One half of a rudder's outer skin, please. A matching half meets it on the mid-plane at nose and trailing edge, and both are bonded to an inner frame whose open bays are up to 100 mm long.

Stations run up the hinge line from the bottom of the fin. The outside shape tapers evenly. At −10 mm the trailing edge is 160 mm behind the hinge, the nose is rounded to 15.2 mm about the hinge, and the trailing edge is 3.2 mm thick in all. At 620 mm these are 66, 6.3 and 1.3 mm. The ends follow the fin's root and tip, which cross the hinge line at 4 and 585 mm, 17.6° off square and higher at the trailing edge.

Hinge arms 8 mm thick enter the nose at 44 and 545 mm and reach 6.5 mm behind the hinge. A 6 mm horn sits at 141 mm and reaches 44 mm behind it. The rudder turns 25° each way. Air pressure is up to 1.9 kPa. 40 a year.

All three cross sizes shrink in step with the chord, so the surface is part of a cone. Sheet can take that shape by bending alone, without stretching. I therefore use 0.5 mm 6061-T4, laser-cut, pressed over a simple tool and trimmed. The half skin weighs about 0.1 kg, which keeps the mass behind the hinge low.

The frame's bays are up to 100 mm long. Taken as square, at 1.9 kPa the sheet sees roughly 0.31 × 0.0019 × 100² / 0.5² = 24 MPa, so thicker sheet would only add weight.

At the nose and the trailing edge the sheet stops 0.09 mm short of the mid-plane. That leaves a thin glue line against the other half. If the sheet ended flat at the trailing edge, it would leave an open slot there, 2.0 mm wide at the bottom and 0.4 mm at the top. I therefore turn it in by a lip, 1.4 mm high at the bottom and 0.6 mm at the top, measured outside. That is too low to bend to size, so the lip is pressed a few millimetres longer and cut back in one plane with the nose. Its bend is drawn sharp; in the metal the outer corner is rounded by about 0.5 mm. The frame ends 5 to 7 mm ahead of the trailing edge, clear of the lip. I ask the same lip of the other half's designer.

The nose has three slots. Two are 9 mm wide and run 13 mm behind the hinge, so the arms stay clear through the 25° of travel. The horn's slot is 6.2 mm wide, a close fit for bonding, and reaches 48 mm behind the hinge. Both ends are trimmed to the 17.6° lines.

CAD program (FreeCAD, mm):

```python
"""Rudder port skin."""

import math

import FreeCAD as App
import Part
from FreeCAD import Vector

BUTT = 0.09  # half the glue line between two skins
FIN_TIP = 558
HINGE_T = 8
LEVER_X = 7
LEVER_T = 6
RUDDER_Y, RUDDER_SWEEP, RUDDER_ROOT, RUDDER_HINGES, RUDDER_ROD_X = 315, 17.6, 4, (44, 545), 148


def polar(radius, degrees):
    return radius * math.cos(math.radians(degrees)), radius * math.sin(math.radians(degrees))


def block(xs, ys, zs):
    """A box between limits."""
    return Part.makeBox(xs[1] - xs[0], ys[1] - ys[0], zs[1] - zs[0], Vector(xs[0], ys[0], zs[0]))


IN_FIN = App.Placement(Vector(0, RUDDER_Y, 0), App.Rotation(Vector(0, 0, 1), -RUDDER_SWEEP))  # x up the hinge


def grown(limits, by):
    return limits[0] - by, limits[1] + by


def surface_points(x, chord, radius, edge, wall=0):
    """One side of a control surface across its hinge: the ends of the flank, then the middle and end of the nose arc; wall takes it inward."""
    turn = 90 + math.degrees(math.asin(radius / math.hypot(chord, edge)) - math.atan2(edge, chord))
    dy, dz = polar(wall, turn)
    return [Vector(x, -chord - dy, edge - dz), Vector(x, *polar(radius - wall, turn)),
            Vector(x, *polar(radius - wall, turn / 2)), Vector(x, radius - wall, 0)]


HINGE_SLOT, HORN_SLOT = (HINGE_T + 1, 13), (LEVER_T + 0.2, 48)  # width, and reach behind the hinge
RUDDER_SECTIONS = [(x, chord, 0.095 * chord, 0.01 * chord) for x, chord in ((-10, 160), (620, 66))]  # along the hinge, chord, nose radius, half the edge
SURFACE_SKIN = 0.5


def nose_slots(hinges, horn):
    """Slots for the hinge arms and the horn: (x, width, reach)."""
    return [*((x, *HINGE_SLOT) for x in hinges), (horn, *HORN_SLOT)]


RUDDER_SLOTS = nose_slots(RUDDER_HINGES, RUDDER_ROD_X - LEVER_X)


def section(sizes):
    """The skin across the hinge, down to the middle plane; at the trailing edge a lip turns in."""
    x, chord, *_ = sizes
    tail, shoulder, middle, nose = surface_points(*sizes)
    end, front, inner_middle, inner_nose = surface_points(*sizes, SURFACE_SKIN)
    heel = end + (front - end) * ((SURFACE_SKIN - chord - end.y) / (front.y - end.y))  # inside the lip's bend
    rim = [front, heel, Vector(x, heel.y, 0), Vector(x, -chord, 0), tail]
    return Part.Wire([
        Part.LineSegment(tail, shoulder).toShape(),
        Part.Arc(shoulder, middle, nose).toShape(),
        Part.LineSegment(nose, inner_nose).toShape(),
        Part.Arc(inner_nose, inner_middle, front).toShape(),
        *(Part.LineSegment(a, b).toShape() for a, b in zip(rim, rim[1:])),
    ])


skin = Part.makeLoft([section(sizes) for sizes in RUDDER_SECTIONS], True, True)

# Trim at the glue line, and square to the fin at root and tip
room = block((RUDDER_ROOT, FIN_TIP), (0, 400), (BUTT, 20))
skin = skin.common(room.transformed(IN_FIN.inverse().toMatrix()))

slots = [block(grown((x, x), width / 2), (-reach, 40), (-20, 20)) for x, width, reach in RUDDER_SLOTS]
result = skin.cut(slots)
Part.show(result)
```
